- When a walking aid lifts the thigh forward, this pad takes the pull behind the leg: 47 N at most.
- It closes the ring round the thigh with a hard front shell, which covers about 120 mm of the circumference.
- Thighs are 40 to 55 cm round.
- A 25 mm strap runs lengthwise along the middle of its back, over a woven facing 0.5 mm thick. The facing lies flat before the pad is worn and has the pad's outline.
- The strap's buckles hang at the pad's two ends, and may draw in over them on thin legs.
- The wearer sits on or near it, in sweat and rain.
- Quantity: 1,600 a year.

The smallest thigh sets the length. Of 400 mm the shell covers about 120, so a pad 280 mm long just closes the ring. On larger thighs the strap bridges the gaps.

A narrow strap would cut in, so the pad is 126 mm wide along most of its length. Over the last 46 mm it tapers to 76 mm, which brings it down toward the strap at the buckles. Large radii at the shoulders keep the outline free of corners that could curl.

The back is flat for the facing and strap. The face toward the leg is crowned at 420 mm radius: 9 mm thick under the strap and about 4 mm at the long edges. The thickness lies where the strap presses, and the thin edges make little of a step when the wearer sits.

Foam is pressed to this shape in one tool, with sides sloped by 5 degrees and a 3 mm rounded edge.

CAD program (build123d, mm):

```python
"""Rear thigh pad."""

from build123d import *

PAD_L, PAD_W, PAD_T, PAD_CROWN, PAD_END, PAD_TAPER = 280, 126, 9, 420, 76, 46


def pad_outline():
    with BuildSketch(mode=Mode.PRIVATE) as outline:
        half = [(0, PAD_END / 2), (PAD_TAPER, PAD_W / 2), (PAD_L - PAD_TAPER, PAD_W / 2), (PAD_L, PAD_END / 2)]
        Polygon(*[(x, -y) for x, y in half], *half[::-1], align=None)
        fillet(outline.vertices().filter_by_position(Axis.X, 1, PAD_L - 1), 70)
        fillet(outline.vertices().group_by(Axis.X)[0] + outline.vertices().group_by(Axis.X)[-1], 12)
    return outline.sketch


with BuildPart() as pad:
    extrude(pad_outline(), amount=PAD_T + 1, taper=5)
    with Locations((PAD_L / 2, 0, PAD_T - PAD_CROWN)):
        Cylinder(PAD_CROWN, 2 * PAD_L, rotation=(0, 90, 0), mode=Mode.INTERSECT)
    fillet(max(pad.faces(), key=lambda f: f.normal_at().Z).edges(), 3)

result = pad.part
```
